Lower end of an oxy-acetylene machine torch: it seats the nozzle and brings three gases to it. Heights count upward from the mouth of the nozzle's seat.

The bought nozzle has a 30° cone, 16 mm across at the mouth and 13 mm high. Fuel enters its groove between 2.5 and 5.5 mm, preheat oxygen between 8 and 10.5, and cutting oxygen at its top. A nut with an M22 × 1.5 male thread, lying 4.5 to 12.5 mm below the mouth, presses the nozzle home.

Gas comes down three 5 mm brass tubes on a 9.5 mm radius, 120° apart. Clockwise from above they carry cutting oxygen, preheat oxygen and fuel. A barrel of 27 mm bore slides over the head afterwards and is brazed to it.

Oxygen is at 6 bar, acetylene at 0.5 bar. The nozzle reaches 250 °C. 3,000 a year.

Three gases must reach three heights on one cone without meeting. The head is turned from brass C360, which brazes well and stays under the 65% copper limit for acetylene. Seat and M22 thread are cut in one chucking, so the nut presses the nozzle squarely.

Each tube sits 4 mm deep in a 5.1 mm socket. Below it a 2.8 mm riser runs down to its own level, where a cross drilling leads into the cone: fuel at 4 mm, preheat oxygen at 9.25, cutting oxygen at 15.5, above the nozzle's top. The cross drillings start from outside, so each has a 4 mm counterbore for a brazed plug.

The fuel riser goes deepest, and about 1 mm of brass remains between it and the cone. The outside is 26.9 mm, a 0.1 mm brazing gap in the barrel. The 12 mm recess for the nut leaves a 2.45 mm wall.

CAD program (CadQuery, mm):

```python
"""Torch head. The mouth of the nozzle's seat lies at z = -28."""

import math
import cadquery as cq

BRAZE_GAP = 0.1
TORCH_BORE = 27
TORCH_SEAT_Z = -28
TORCH_HEAD_Z = (-40, -4)
TORCH_PORTS = (270, 150, 30)
GAS_TUBE_D = 5
GAS_TUBE_R = 9.5
TUBE_SOCKET_DEPTH = 4
FEED_Z = (15.5, 9.25, 4)
FEED_D = (2.6, 2.2, 2.2)
HEAD_PLUG = (3.9, 1.8)
SEAT_CONE_D, SEAT_CONE_ANGLE = 16, 30  # three-seat nozzle cone
NOZZLE_THREAD_D, NOZZLE_CORE_D, NOZZLE_THREAD_DEPTH = 22, 20.5, 9.5


def polar(r, degrees):
    return r * math.cos(math.radians(degrees)), r * math.sin(math.radians(degrees))


TORCH_TUBES = [polar(GAS_TUBE_R, angle) for angle in TORCH_PORTS]


def turn(section):
    """Revolves a half section, given as (diameter, z) corners, about the z axis."""
    corners = [(d / 2, z) for d, z in section]
    return cq.Workplane("XZ").polyline(corners).close().revolve(360, (0, 0, 0), (0, 1, 0))


def seat_cone(z):
    """A corner on the nozzle's cone, z above its mouth."""
    return SEAT_CONE_D - 2 * z * math.tan(math.radians(SEAT_CONE_ANGLE / 2)), TORCH_SEAT_Z + z


HEAD_D, HEAD_PLUG_DEPTH = TORCH_BORE - BRAZE_GAP, HEAD_PLUG[1] + 0.2
HEAD_MOUTHS = [tuple(round(v, 4) for v in polar(HEAD_D / 2, angle)) for angle in TORCH_PORTS]
HEAD_SEAT = [seat_cone(0), seat_cone(14), (seat_cone(14)[0], TORCH_SEAT_Z + 18)]
bottom, top = TORCH_HEAD_Z

head = (
    cq.Workplane("XY", origin=(0, 0, bottom))
    .circle(HEAD_D / 2)
    .extrude(top - bottom)
    .faces("<Z or >Z")
    .edges()
    .chamfer(0.3)
)

# nozzle thread and seat
head = head.cut(
    turn(
        [
            (0, bottom),
            (NOZZLE_THREAD_D, bottom),
            (NOZZLE_THREAD_D, bottom + NOZZLE_THREAD_DEPTH),
            (NOZZLE_CORE_D, bottom + NOZZLE_THREAD_DEPTH),
            (NOZZLE_CORE_D, TORCH_SEAT_Z),
            *HEAD_SEAT,
            (0, HEAD_SEAT[-1][1]),
        ]
    )
)

# gas tube sockets
head = head.cut(
    cq.Workplane("XY", origin=(0, 0, top))
    .pushPoints(TORCH_TUBES)
    .circle((GAS_TUBE_D + BRAZE_GAP) / 2)
    .extrude(-TUBE_SOCKET_DEPTH)
)

# a brazed plug closes each of the three cross drillings
for tube, mouth, angle, z, d in zip(TORCH_TUBES, HEAD_MOUTHS, TORCH_PORTS, FEED_Z, FEED_D):
    riser_d, riser_end = 2.8, TORCH_SEAT_Z + z - 0.5
    riser = turn([(0, top), (riser_d, top), (riser_d, riser_end), (0, riser_end - 0.3 * riser_d)])
    head = head.cut(riser.translate((*tube, 0)))

    plug_d, feed_end = HEAD_PLUG[0] + BRAZE_GAP, -HEAD_PLUG_DEPTH - 9
    feed = turn(
        [
            (0, 0),
            (plug_d, 0),
            (plug_d, -HEAD_PLUG_DEPTH),
            (d, -HEAD_PLUG_DEPTH),
            (d, feed_end),
            (0, feed_end - 0.3 * d),
        ]
    )
    head = head.cut(
        feed.rotate((0, 0, 0), (1, 0, 0), -90)
        .rotate((0, 0, 0), (0, 0, 1), angle - 90)
        .translate((*mouth, TORCH_SEAT_Z + z))
    )

result = head
```
